Water and syrups enter a drink dispenser from below through ten hoses. Design the connector between one hose and the steel tube inside.

- Tube: 304 stainless, 10 mm outside, 1 mm wall, cut square, pointing straight down. Its end is 66 mm above the floor.
- Hose: 3/8 in (9.5 mm) bore, pushed on from below and held by a clamp.
- Neighbouring tubes stand 25 mm apart in a row, and every hose needs room for its clamp.
- Contents: water or acidic syrup, at up to 8.6 bar.
- The tube's joint must stay tight for the life of the unit; the hose is changed in service.
- Quantity: 30,000 a year.

At 8.6 bar the hose, sealed on the barbs' crests, is pushed off with 0.86 × π / 4 × 11² = 82 N. Four barbs resist that along with the clamp. Each rises over 3 mm from 9.5 to 11 mm and drops back over 1 mm, so the hose slides on more easily than off.

The part is turned from 304 bar, which stands acidic syrup and welds to the tube. A socket 10.1 mm wide and 5 mm deep centres the tube for a TIG weld round its mouth. The 13 mm collar gives that socket a 1.45 mm wall and stops the hose; 12 mm stays free between neighbouring collars.

The 7 mm bore leaves 1.25 mm of wall at the barbs' roots. The whole connector is 28 mm long and ends 43 mm above the floor.

The part in CadQuery (millimetres):

```python
"""Inlet barb."""

import cadquery as cq

TUBE = 10
BARB_L, BARB_SOCKET, BARB_BORE, COLLAR = 28, 5, 7, 13
BARB_ROOT, BARB_CREST, BARB_PITCH, BARBS = 9.5, 11, 4, 4  # for 3/8 in hose


def barb_profile():
    """Radius and height, from the tip to the top of the collar."""
    root, crest = BARB_ROOT / 2, BARB_CREST / 2
    teeth = [p for i in range(BARBS) for p in ((root, i * BARB_PITCH), (crest, (i + 1) * BARB_PITCH - 1))]
    return [*teeth, (root, BARBS * BARB_PITCH), (root, 18), (COLLAR / 2 - 0.5, 18), (COLLAR / 2, 18.5), (COLLAR / 2, BARB_L)]


socket, floor = TUBE / 2 + 0.05, BARB_L - BARB_SOCKET

result = (
    cq.Workplane("XZ")
    .polyline([*barb_profile(), (socket, BARB_L), (socket, floor), (BARB_BORE / 2, floor), (BARB_BORE / 2, 0)])
    .close()
    .revolve(360, (0, 0, 0), (0, 1, 0))
)
```
